In the slewing drive of a robot, a motor pinion turns the input of a 52 to 1 reducer through this gear. The pinion has 34 teeth of module 2, and the shafts are 119 mm apart. The gear sits on a flat face of the reducer's hollow input, round a 60 mm hub, where six M5 threads lie on a 74 mm circle. Above the face there is a greased room 182 mm across and 22 mm high, and screw heads must fit in it too. The arm's peak torque of 1,225 N m puts 24 N m on the gear, which runs at up to 900 rpm. 300 a year.

The centre distance fixes the tooth count: 2 × 119/2 − 34 = 85, a ratio of 2.5. The outside diameter is 174 mm, which leaves 4 mm all round in the room.

The tooth force is only 24/0.085 = 280 N, but the pitch line runs at 8 m/s and the gear should last as long as the reducer. So it is 42CrMo4, turned from a ring, hobbed and hardened at the teeth. The bore is ground afterwards, because it centres the teeth on the hub.

The rim is 18 mm wide. Inside a radius of 66 mm the web drops to 11 mm, so the M5 heads end at 16 mm, below the rim. That keeps the top 4 mm under the ceiling. The teeth are cut 0.1 mm thinner for backlash.

The model, in build123d:

```python
"""J1 wheel."""

import math
from typing import NamedTuple
from build123d import *

CLEAR = {3: 3.4, 4: 4.5, 5: 5.5, 6: 6.6, 8: 9, 10: 11, 12: 13.5, 16: 17.5}
SINK = {3: 6.5, 4: 8.5, 5: 9.5, 6: 11, 8: 14.5, 10: 17.5, 16: 26}
WAYS = {"+x": (1, 0, 0), "-x": (-1, 0, 0), "+y": (0, 1, 0), "-y": (0, -1, 0), "+z": (0, 0, 1), "-z": (0, 0, -1)}
CUT = Mode.SUBTRACT


def point(axis, level, at=(0, 0)):
    """The point at that level along an axis; at gives the other two coordinates in the order x, y, z."""
    return {"x": (level, *at), "y": (at[0], level, at[1]), "z": (*at, level)}[axis[-1]]


def facing(way, level, at=(0, 0), turn=0):
    """A place whose z looks that way."""
    return Location(Plane(point(way, level, at), (0, 1, 0) if way[1] == "x" else (1, 0, 0), WAYS[way])) * Rot(0, 0, turn)


def polar(r, angle, at=(0, 0)):
    return at[0] + r * math.cos(math.radians(angle)), at[1] + r * math.sin(math.radians(angle))


def circle_of(pcd, count, start=0, at=(0, 0)):
    return [polar(pcd / 2, start + 360 * k / count, at) for k in range(count)]


def rod(d, a, b, at=(0, 0), axis="z"):
    return Solid.make_cylinder(d / 2, abs(b - a), Plane(point(axis, min(a, b), at), z_dir=point(axis, 1)))


def turned(profile):
    """A profile of (radius, z) revolved about z."""
    return Solid.revolve(Plane.XZ * Face(Wire.make_polygon(profile)), 360, Axis.Z)


class Screws(NamedTuple):
    """A screwed joint: grip is the thickness under the heads, sunk the depth of their counterbores."""
    d: float
    length: float
    grip: float
    seats: list
    sunk: float = 0
    standard: str = "ISO4762"


def seats(way, level, points, frame=Location()):
    return [frame * facing(way, level, at) for at in points]


def clearance(joint, place=Location(), sink=None):
    """The joint's clearance holes, in a piece that stands at place."""
    hole = rod(CLEAR[joint.d], -joint.grip - 0.01, 0.01)
    tools = [hole, rod(sink or SINK[joint.d], 0, joint.sunk)] if joint.sunk else [hole]
    for tool in tools:
        add([place.inverse() * seat * tool for seat in joint.seats], mode=CUT)


MODULE, WHEEL_TEETH, PINION_TEETH, BACKLASH = 2, 85, 34, 0.1
WHEEL_Z = 208
WHEEL_T = 18
HUB_D = 60
J1_MOTOR_ANGLE = -20
WHEEL_PLACE = Pos(0, 0, WHEEL_Z) * Rot(0, 0, J1_MOTOR_ANGLE)
WHEEL_SCREWS = Screws(5, 16, 11, seats("+z", 11, circle_of(74, 6), WHEEL_PLACE))


def gear_teeth(teeth, height):
    """Cuts involute teeth of 20 degrees; one of them lies on x."""
    pitch, angle = MODULE * teeth / 2, math.radians(20)
    base, root, tip = pitch * math.cos(angle), pitch - 1.25 * MODULE, pitch + MODULE
    involute = lambda a: math.tan(a) - a
    half = lambda r: math.degrees((math.pi * MODULE / 2 - BACKLASH) / (2 * pitch) + involute(angle) - involute(math.acos(min(base / r, 1))))
    flank = [root, pitch - 0.1 * MODULE, tip + 0.2]
    left, right = [polar(r, half(r)) for r in flank], [polar(r, 360 / teeth - half(r)) for r in flank]
    gap = Face(Wire([Edge.make_three_point_arc(*left), Edge.make_line(left[2], right[2]), Edge.make_three_point_arc(*right[::-1]), Edge.make_line(right[0], left[0])]))
    add([Rot(0, 0, 360 * k / teeth) * Solid.extrude(gap, (0, 0, height)) for k in range(teeth)], mode=CUT)


WHEEL_R, PINION_R = (MODULE * (n + 2) / 2 for n in (WHEEL_TEETH, PINION_TEETH))
WHEEL_PROFILE = [(HUB_D / 2 + 0.5, 0), (WHEEL_R, 0), (WHEEL_R, WHEEL_T), (WHEEL_R - 14, WHEEL_T), (WHEEL_R - 21, WHEEL_SCREWS.grip), (HUB_D / 2, WHEEL_SCREWS.grip), (HUB_D / 2, 0.5)]

with BuildPart() as wheel:
    add(turned(WHEEL_PROFILE))
    gear_teeth(WHEEL_TEETH, WHEEL_T)
    clearance(WHEEL_SCREWS, WHEEL_PLACE)

result = wheel.part
```
